On a robot's upper arm, cables leave the shoulder joint at the hub's back and enter the arm through a window. Cover them, and carry an air outlet on the joint's axis. We need 120 a year, without moulds.

Origin: centre of the hub's flat back; x along the arm, z outward. The hub is 92 mm across. M3 threads, 6.8 mm deep, lie 38.5 mm out at 80, 180 and 280°. The window is 26 mm wide, centred at x = 60. From x = 42 the arm's cast surface falls away: 17 mm at x = 84, 33 mm at x = 112.

Under the cover sit a cable coupling, 24 x 11 mm and 11 mm high, near (26, 11), and a 4 mm hose that bends no tighter than 12.5 mm. The outlet has an M8 barrel 10 mm long and a 2 mm nut. The hose has slack enough to be plugged in with the cover held off.

The cover has to follow a cast surface that drops away along the arm, which suits sintered PA12: the shape costs nothing extra, and no mould is needed. The wall is 2.5 mm at the top and thins to about 2.1 mm at the sides.

In plan it is a drop. It is round over the hub, 86 mm wide, and drawn out to about x = 105, well past the window's far edge at 73. Its rim sits flat on the hub, then follows the arm's fall with a 1 mm gap, which keeps scatter in the casting from lifting it. A sand-cast surface of this size can stand about 0.8 mm proud, so it would close a 0.4 mm gap and push the cover up by another 0.4 mm.

The hose sets the height. The outlet's pad stands 34 mm above the hub, so its barrel ends at 24 mm. A 12.5 mm bend then brings the hose in at about 11.5 mm. Round the 8.3 mm hole the skin is thickened to 6 mm, which leaves 4 mm of barrel for the nut.

Three bosses carry M3 x 8 screws that clamp 3 mm of plastic, with the heads sunk below the skin.

The model, in CadQuery:

```python
"""Upper arm cover. The origin lies on the joint's axis, 78 mm inside the hub's flat back; x runs along the arm, and -y points outward."""

import math
import cadquery as cq

CLEAR = 3.4
COVER_WALL = 2.5
STOCK = 3
DRAFT = 1.5
CAP_GRIP, BOSS_D, CAP_SINK = 3, 9.5, 6.2
BACK = -78
SWEEP = ((42, -78), (84, -61), (112, -45), (140, -43))  # the cover's rim, from the hub on: x, y
COVER = ((-42, 43, 107), (-56, 43, 103), (-70, 43, 89), (-84, 42, 70), (-97, 33, 46), (-106, 21, 26), (-110, 10, 11))  # rows: y, radius, tail
COVER_R = 38.5  # the circle of the cover's screws
COVER_ANGLE = 80  # of the two screws beside the rear one
WINDOW = 26
FITTING_HOLE = 8
FITTING_BARREL = 10
FITTING_PAD = 2
FITTING_GRIP = 6
GAP = 1  # between the cover's rim and the arm's cast surface, which can stand 0.8 proud


def even(rows, count):
    """Rows at even steps, on curves that pass through the given ones and never overshoot them."""
    steps = [math.hypot(b[0] - a[0], max(abs(v - u) for u, v in zip(a[1:], b[1:]))) for a, b in zip(rows, rows[1:])]
    rates = [[(v - u) / h for u, v in zip(a, b)] for a, b, h in zip(rows, rows[1:], steps)]
    slopes = [rates[0], *([2 * p * q / (p + q) if p * q > 0 else 0 for p, q in zip(a, b)] for a, b in zip(rates, rates[1:])), rates[-1]]
    out = []
    for i in range(count):
        s, k = i * sum(steps) / (count - 1), 0
        while k < len(steps) - 1 and s > steps[k]:
            s, k = s - steps[k], k + 1
        t, h = s / steps[k], steps[k]
        out.append([(1 + 2 * t) * (1 - t) ** 2 * a + t * (1 - t) ** 2 * h * p + t * t * (3 - 2 * t) * b + t * t * (t - 1) * h * q for a, b, p, q in zip(rows[k], rows[k + 1], slopes[k], slopes[k + 1])])
    return out


def drop(y, r, tail, point=1.5):
    """A circle about Y at y, drawn out to a tail along X."""
    turns = [2 * math.pi * k / 24 for k in range(24)]
    points = [cq.Vector(r * math.cos(t) + (tail - r) * max(math.cos(t), 0) ** point, y, r * math.sin(t)) for t in turns]
    edge = cq.Edge.makeSpline(points[12:] + points[:12], periodic=True, parameters=list(range(25)))
    return cq.Wire.assembleEdges([edge])


def cover_skin(wall=0.0):
    rows = [(y + wall * k / 6 + bool(wall) * (k == 0), r - wall * (1.1 - k / 9), tail - wall * 1.5 * (1 - k / 9)) for k, (y, r, tail) in enumerate(COVER)]
    return cq.Workplane(obj=cq.Solid.makeLoft([drop(y, r, max(tail, r)) for y, r, tail in even(rows, 10)]))


def sweep_outline(wall):
    """One side of the curved face on which the cover sits."""
    line = [(0, BACK - STOCK + wall), *((x - wall / 2, y + wall) for x, y in SWEEP)]
    return (
        cq.Workplane("XY")
        .moveTo(*line[0])
        .spline(line[1:], tangents=[(1, 0), (1, 0)], includeCurrent=True)
        .lineTo(line[-1][0], 0)
        .lineTo(-60, 0)
        .lineTo(-60, line[0][1])
        .close()
        .val()
    )


def outward(y):
    """A workplane at y that faces away from the arm."""
    return cq.Workplane("XZ", origin=(0, y, 0))


def at_screws(y, r=COVER_R):
    return outward(y).polarArray(r, COVER_ANGLE, 360 - 2 * COVER_ANGLE, 3)


fitting_face = COVER[-1][0] - FITTING_PAD

# Bosses that reach from the cover's skin to its rim; a web ties each to the wall
bosses = at_screws(BACK + 1, COVER_R + BOSS_D / 2).slot2D(2 * BOSS_D, BOSS_D).extrude(45)
holes = at_screws(BACK + 1).circle(CLEAR / 2).extrude(CAP_GRIP + 2)
# Each counterbore is open outward where the skin beside it would run thin
sinks = at_screws(BACK - CAP_GRIP, COVER_R + BOSS_D / 2).slot2D(BOSS_D + CAP_SINK, CAP_SINK).extrude(45)

# The room inside stops short of the bosses and of the fitting's thick seat
grip = outward(fitting_face + FITTING_GRIP).circle((WINDOW + 10) / 2).extrude(40)
room = cover_skin(COVER_WALL).cut(bosses).cut(grip)
cover = cover_skin().cut(room)

# Two cutters along Z that lean apart from the parting plane
t = math.tan(math.radians(DRAFT))
beyond_back = outward(BACK).circle(200).extrude(72)
for way in (1, -1):
    link_side = cq.Solid.extrudeLinear(sweep_outline(-GAP), [], cq.Vector(-t, t, way) * 70)
    cover = cover.cut(cq.Workplane(obj=link_side).cut(beyond_back))

cover = cover.cut(holes).cut(sinks)

# The fitting's pad and hole
pad = outward(fitting_face).rect(17, 17).extrude(-FITTING_PAD - 1).edges("|Y").fillet(8)
fitting_hole = outward(fitting_face).circle((FITTING_HOLE + 0.3) / 2).extrude(-FITTING_BARREL)
cover = cover.union(pad).cut(fitting_hole)

result = cover
```
